- Carries a drone's two battery packs and, at times, a 20 kg load slung beneath. Datum: the aircraft's centre, x right, y to the rear.
- Packs: 76 x 190, 1.9 kg each, at x = ±43, each held by a lengthwise 30 mm strap. Each lies on a 1.5 mm foam mat, 70 x 186, with openings of 50 x 36 at y = ±25. They need cooling from below.
- Load: M6 at (±168, ±36). One point may carry it all: 196 N, or about 1.2 kN in a hard landing.
- Hangs on M4 posts at (±124.7, ±51.7). Rests on leg brackets from x = ±141 outward, 29 wide, M4 at (±149, ±8). The brackets rise at x = ±193.
- Camera mount beneath: M3 at (±88, ±18). Pack stop: 2.9 mm tapping screws from below at (±70, 104); its shelf begins at y = 112.5.
- A grommet for an 11 mm hole at (0, 84).
- Rain and dust. 40 a year.

Everything here is a hole or an edge in one plane, so the tray is a laser-cut plate, 3 mm thick.

The load point decides the alloy. From the bracket's edge at y = 14.5 to the M6 at 36 is a lever of 21.5, and the metal beside the bracket is 56 wide. 1.2 kN x 21.5 over 84 mm³ is about 300 MPa. 6061 yields near 276, so the tray is 7075, which yields at about 500.

The M6 threads are self-clinching nuts in 8.7 holes, since 3 mm of plate is too little thread for them. They must be of a kind hardened for sheet as hard as 7075.

The plate reaches x = ±188, 5 short of the upright brackets, and stops at y = 112 before the shelf. Four windows of 54 x 40 let air reach the packs, and four of 54 x 32 nearer the packs' ends save weight. Strap slots of 33 x 3 lie just beyond the packs' ends. Further windows at the sides and front corners save weight where no screw needs the metal.

The model, in CadQuery:

```python
"""Battery tray."""

import math
import cadquery as cq

ARMS = 8
ARM_ANGLES = [(k + 0.5) * 360 / ARMS for k in range(ARMS)]
CLEAR = {2: 2.4, 3: 3.4, 4: 4.5, 5: 5.5, 6: 6.6, 8: 8.4}
SPOKE_HOLE_R = 135  # the tray posts' distance from the centre
TRAY_T = 3
TRAY_OUTLINE = [(133, -112), (133, -58), (188, -40), (188, 58), (92, 66), (84, 112)]  # its right half
PACK, PACK_X, STRAP_W, STRAP_T = (76, 190, 65), 43, 30, 1.2  # each strap runs lengthwise, and is closed on the pack's front
TRAY_VENT = (54, 40)
TRAY_VENT_PITCH = 50
TRAY_GROMMET_D = 11
TRAY_GROMMET_Y = 84
PAYLOAD_PITCH = (336, 72)  # four M6 nuts beside the leg brackets
CLINCH = {3: (6.3, 1.5, 4.2), 6: (11, 4, 8.7)}  # self-clinching nuts: diameter, height, hole
STOP_Y = (96, 112)
STOP_SCREW_X = 70
CARRIER_X = 88
BRACKET_SCREW_Y = 8
SHELF_SCREW_X = 149


def polar(r, angle):
    return r * math.cos(math.radians(angle)), r * math.sin(math.radians(angle))


def corners(x_pitch, y_pitch):
    return [(sx * x_pitch / 2, sy * y_pitch / 2) for sx, sy in ((1, 1), (-1, 1), (-1, -1), (1, -1))]


def mirrored(half):
    return half + [(-x, y) for x, y in half[::-1]]


def windows(points, width, height, radius):
    return (
        cq.Workplane("XY")
        .pushPoints(points)
        .rect(width, height)
        .extrude(TRAY_T)
        .edges("|Z")
        .fillet(radius)
    )


TRAY_POSTS = corners(*(2 * v for v in polar(SPOKE_HOLE_R, ARM_ANGLES[0])))
PAYLOAD_NUTS = corners(*PAYLOAD_PITCH)
WING_SCREWS = corners(2 * SHELF_SCREW_X, 2 * BRACKET_SCREW_Y)
STOP_SCREWS = [(side * STOP_SCREW_X, sum(STOP_Y) / 2) for side in (1, -1)]
CARRIER_SCREWS = corners(2 * CARRIER_X, 36)

tray = (
    cq.Workplane("XY")
    .polyline(mirrored(TRAY_OUTLINE))
    .close()
    .extrude(TRAY_T)
    .edges("|Z")
    .fillet(8)
    .cut(windows(corners(2 * PACK_X, TRAY_VENT_PITCH), *TRAY_VENT, 6))  # air under the packs
    .cut(windows(corners(2 * PACK_X, 140), TRAY_VENT[0], 32, 6))
    .cut(windows(corners(2 * PACK_X, PACK[1] + STRAP_T), STRAP_W + 3, 3, 1))  # strap slots
    .cut(windows([(105, -85), (-105, -85)], 38, 36, 6))
    .cut(windows([(117, 0), (-117, 0)], 30, 60, 6))
)

result = (
    tray.faces(">Z")
    .workplane(origin=(0, 0, 0))
    .pushPoints([(0, TRAY_GROMMET_Y)])
    .hole(TRAY_GROMMET_D)  # way of the gimbal's leads
    .pushPoints(PAYLOAD_NUTS)
    .hole(CLINCH[6][2])
    .pushPoints(TRAY_POSTS + WING_SCREWS)
    .hole(CLEAR[4])
    .pushPoints(CARRIER_SCREWS + STOP_SCREWS)
    .hole(CLEAR[3])
)
```
